A filament spool turns on a fixed M8 threaded rod, at little more than one turn a minute, and needs a bearing at each end. Datum is the end face of the spool's nylon hub, which has a reamed 14 mm bore, 21.5 mm deep from each end. Outside that face lies the spool's flange, 4 mm thick, with a 20.4 mm hole round the axle. A thin nut on the rod has its face 7 mm out from the datum. Between that nut and your part goes a felt washer, 14 mm across and 2 mm thick, which should be squeezed to about 1.6 mm for a light drag. Each end carries 6 N, plus up to 13 N along the axle. No lubrication. Two a year.

Acetal runs dry on steel. It touches only the thread's crests, about an eighth of the length, and at 6 N the pressure on them is only about 0.35 MPa, so a plain bush is enough. It is turned from bar.

The shank is 14.08 mm in diameter for a light press fit in the 14 mm seat, and 12 mm long, with a 0.4 mm chamfer to start it. The bore is 8.2 mm and runs through the full 17.4 mm, so it rides on the crests of many threads at once and doesn't drop into one.

The rim does two jobs. At 20 mm it passes through the flange's hole and stops against the hub. At 5.4 mm thick it leaves 1.6 mm to the nut, which squeezes the 2 mm felt by the amount asked, and it stands 1.4 mm proud of the flange.

The part in build123d (millimetres):

```python
"""Spool bush."""

from build123d import *

LEAD_IN = 0.4
BUSH_D, BUSH_BORE, BUSH_L, BUSH_RIM_D, BUSH_RIM_T, BUSH_GRIP = 14, 8.2, 12, 20, 5.4, 0.08


def outline(points, plane=Plane.XY, radius=0.0):
    with BuildSketch(plane) as sketch:
        with BuildLine():
            Polyline(*points, close=True)
        make_face()
        if radius:
            fillet(sketch.vertices(), radius)
    return sketch.sketch


def turned(profile):
    """Revolves (radius, height) points about Z."""
    revolve(outline(profile, Plane.XZ), Axis.Z)


def bush_profile(d, bore_d, length, rim_d, rim_t):
    """A flanged bush: the flange stands on z = 0, the shank points to -z."""
    return [(bore_d / 2, -length), (d / 2 - LEAD_IN, -length), (d / 2, LEAD_IN - length), (d / 2, 0), (rim_d / 2, 0), (rim_d / 2, rim_t), (bore_d / 2, rim_t)]


SPOOL_BUSH = bush_profile(BUSH_D + BUSH_GRIP, BUSH_BORE, BUSH_L, BUSH_RIM_D, BUSH_RIM_T)

with BuildPart() as bush:
    turned(SPOOL_BUSH)

result = bush.part
```
